- Carries a small geared valve drive on an instrument's flat rear wall; 600 a year.
- Datum: the drive's output axis where its gearbox sits; z up, y toward the wall. The wall is at y 38, and the unit hangs on it with z leaning 11° to the left.
- Gearbox on top: 74 x 54 mm, centred at y 8. Two 2.95 mm pegs at (±33, -5). M3 screws from below at (±33, -10) and (±33, 0). The motor above it spans x -37 to 43.
- The shaft goes down with a coupling 11.5 mm across already fitted.
- A valve carrier hangs underneath on the same screws, plus one M4 at (52, -5). Its flanges lie under the deck from x -38 to 58; between them it is 50 mm wide and reaches down to z -58. Below it a 34 mm valve runs on to z -106.5, with an 8 mm sensor out to x -27 at z -63.5.
- The unit weighs 1 kg at most.
- Two M4 wall screws, reached by a straight driver from the front. Before the unit stand a fixed plate, 2.5 mm thick and edge-on, and, right of it, a carriage that can be run down out of the way; at z -74 the gap between them is x -40 to -18.

With 1 kg held 38 mm off the wall, the moment is 10 N x 38 mm = 380 N mm. Across the 96 mm bend in 2 mm sheet that is 6 MPa, so thin 5052 will do, laser-cut and folded.

The deck runs from x -38 to 58, wide enough for gearbox and carrier. Its front edge is folded down 12 mm as a lip against sag. The rear is folded down into a back plate that lies on the wall and reaches z -95, so the two wall screws stand far apart in height.

Their places follow the driver. One sits on an ear at (-47.5, 2), left of motor, gearbox and the fixed plate. The other is at (-22.5, -74), below the carrier, where an 8 mm screw head passes the valve by 1.5 mm. The head spans x -26.5 to -18.5, within the gap between plate and carriage.

The shaft hole is 13 mm, so the drive drops in with its coupling on. The peg holes are 3.4 mm like the screw holes: the deck only clears the pegs, and the carrier takes its position from them.

The model, in CadQuery:

```python
"""Waste deck. Lipped deck under the waste gearmotor; its back plate is screwed to the host."""

import cadquery as cq

CLEAR = {2.5: 2.9, 3: 3.4, 4: 4.5}
THIN = 2
HOST_HOLE = 5  # for the host's M4 or No. 8 screws
SHAFT_HOLE = 13
DECK_SPAN, DECK_FRONT, DECK_REAR, DECK_LIP, DECK_FLANGE, DECK_EAR = (-38, 58), -21, 36, 12, 20, (-55, 14)
CAGE_BOLT = (52, -5)
WASTE_SCREW_X = 33
WASTE_SCREW_YS = (-10, 0)
WASTE_SCREWS = [(s * WASTE_SCREW_X, y) for s in (-1, 1) for y in WASTE_SCREW_YS]
WASTE_LOCATORS = [(s * WASTE_SCREW_X, sum(WASTE_SCREW_YS) / 2) for s in (-1, 1)]
BACK_WIDE, BACK_LONG = 56, 95
BACK_HOLES = [(-47.5, 2), (-22.5, -74)]  # a driver passes left of motor and gearbox, and left of the valve below the carrier

(left, right), heel, ear = DECK_SPAN, -3 * THIN, DECK_SPAN[0] - THIN

# bent sheet: front lip, deck and rear flange, bent at an inner radius of one thickness
deck = (
    cq.Workplane("YZ", origin=(left, 0, 0))
    .polyline([
        (DECK_FRONT, -DECK_LIP),
        (DECK_FRONT, 0),
        (DECK_REAR + THIN, 0),
        (DECK_REAR + THIN, -DECK_FLANGE),
        (DECK_REAR, -DECK_FLANGE),
        (DECK_REAR, -THIN),
        (DECK_FRONT + THIN, -THIN),
        (DECK_FRONT + THIN, -DECK_LIP),
    ])
    .close()
    .extrude(right - left)
    .edges("|X and >>Z[-2]").fillet(THIN)
    .edges("|X and >Z").fillet(2 * THIN)
)

# back plate with its ear
back = (
    cq.Workplane("XZ", origin=(0, DECK_REAR, 0))
    .polyline([
        (DECK_EAR[0], DECK_EAR[1]),
        (DECK_EAR[0], -DECK_FLANGE),
        (-BACK_WIDE / 2, -DECK_FLANGE),
        (-BACK_WIDE / 2, -BACK_LONG),
        (BACK_WIDE / 2, -BACK_LONG),
        (BACK_WIDE / 2, heel),
        (ear, heel),
        (ear, DECK_EAR[1]),
    ])
    .close()
    .extrude(-THIN)
)
deck = deck.union(back)

for d, places in ((SHAFT_HOLE, [(0, 0)]), (CLEAR[3], [*WASTE_SCREWS, *WASTE_LOCATORS]), (CLEAR[4], [CAGE_BOLT])):
    deck = deck.cut(cq.Workplane("XY").pushPoints(places).circle(d / 2).extrude(-THIN))

deck = deck.cut(
    cq.Workplane("XZ", origin=(0, DECK_REAR, 0)).pushPoints(BACK_HOLES).circle(HOST_HOLE / 2).extrude(-THIN)
)

result = deck
```
